A field robot's 100 L liquid tank, with its pump and valve block, stands on open deck tubes and needs a floor; 40 are built a year, and spray and rain will wet it. Measured rearward from the front tube's middle line and sideways from the machine's centre, with left and right as seen from the front, the 40 mm wide tubes lie at 0, 330, 620 and 870 mm, with M6 threads at ±235 and ±265 mm on all but the second. The tank is 720 mm wide, stands from 20 to 600 mm, weighs about 1,080 N full, and has an outlet elbow under it at 230 mm on the centreline that reaches out 43 mm and must pass through as the tank is set down. Behind it, the pump's M5 feet form a rectangle of 120 mm across by 90 mm along, centred at 740 mm and 170 mm to the left, and the valve block's M5 screws are 86 and 174 mm to the right, at 726 and 754 mm.

The largest open gap between tubes under the tank is 290 mm. The full tank loads it with 1.9 N per mm of length, which bends a flat 3 mm floor to about 18 MPa. Aluminium 5052 carries that easily and does not rust under a wet tank.

One sheet makes the floor, 910 mm long, so that it covers all four tubes. Its long edges are bent up 30 mm. They stiffen it and keep the tank from creeping sideways: 728 mm inside leaves 4 mm on each side.

A 90 mm hole lets the elbow through with the tank already assembled, since its reach of 43 mm fits the 45 mm radius. Twelve 6.6 mm holes match the deck's threads. Pump and valve block need threads in thin sheet, so their six holes are 7 mm, for M5 rivet nuts.

CAD program (CadQuery, mm):

```python
"""Tank tray. Its origin is on the machine's centre, level with the tubes' tops and 890 mm behind the front tube's middle line;
x points right, as seen from the front, and y rearward."""

import cadquery as cq

CLEAR = {3: 3.4, 4: 4.5, 5: 5.5, 6: 6.6, 8: 9, 10: 11, 12: 13.5, 16: 17.5}  # clearance holes
RIVET_NUTS = {5: (7, 18, 4.5, 14), 6: (9, 14, 5, 14), 8: (11, 17, 5, 17)}  # hole, length, where the thread starts and ends
NUT_HOLE = {d: sizes[0] for d, sizes in RIVET_NUTS.items()}
TUBE_W = 40
CROSS_YS = (-890, -270, -20, 620, 920)
ROW_X = 250
BRACKET_HOLES = 30
TANK_Y = -580
TANK_W = 720
FLOOR_T = 3
FILLER_AT = (0, -80)
PUMP_AT = (-170, -150)
PUMP_FEET = (120, 90)
MANIFOLD_AT = (130, -150)
TRAY_H = 30
BEND_R = 4  # inside radius


def grid(w, l):
    return [(i * w / 2, j * l / 2) for i in (-1, 1) for j in (-1, 1)]


def both(*xs):
    return [side * x for x in xs for side in (-1, 1)]


def shifted(origin, points):
    return [(origin[0] + x, origin[1] + y) for x, y in points]


STRAP_XS = both(ROW_X - BRACKET_HOLES / 2, ROW_X + BRACKET_HOLES / 2)
MANIFOLD_SCREWS = [(-44, -14), (44, 14)]
TRAY_NUTS = shifted(PUMP_AT, grid(*PUMP_FEET)) + shifted(MANIFOLD_AT, MANIFOLD_SCREWS)
DRAIN_AT = FILLER_AT


def make_tank_tray():
    half = TANK_W / 2 + 2 * FLOOR_T + 1
    start, end = CROSS_YS[0] - TUBE_W / 2, CROSS_YS[2] + TUBE_W / 2
    inside = (
        cq.Workplane("XY", origin=(0, start, FLOOR_T))
        .box(2 * (half - FLOOR_T), end - start, TRAY_H - FLOOR_T, centered=(True, False, False))
        .edges("|Y and <Z")
        .fillet(BEND_R)
    )
    tray = (
        cq.Workplane("XY", origin=(0, start, 0))
        .box(2 * half, end - start, TRAY_H, centered=(True, False, False))
        .edges("|Y and <Z")
        .fillet(BEND_R + FLOOR_T)
        .cut(inside)
    )
    holes = (
        cq.Workplane("XY")
        .pushPoints([(x, y) for x in STRAP_XS for y in CROSS_YS[:3]])
        .circle(CLEAR[6] / 2)
        .pushPoints(TRAY_NUTS)
        .circle(NUT_HOLE[5] / 2)
        .pushPoints([(DRAIN_AT[0], TANK_Y + DRAIN_AT[1])])
        .circle(90 / 2)
        .extrude(FLOOR_T)
    )
    return tray.cut(holes)


result = make_tank_tray()
```
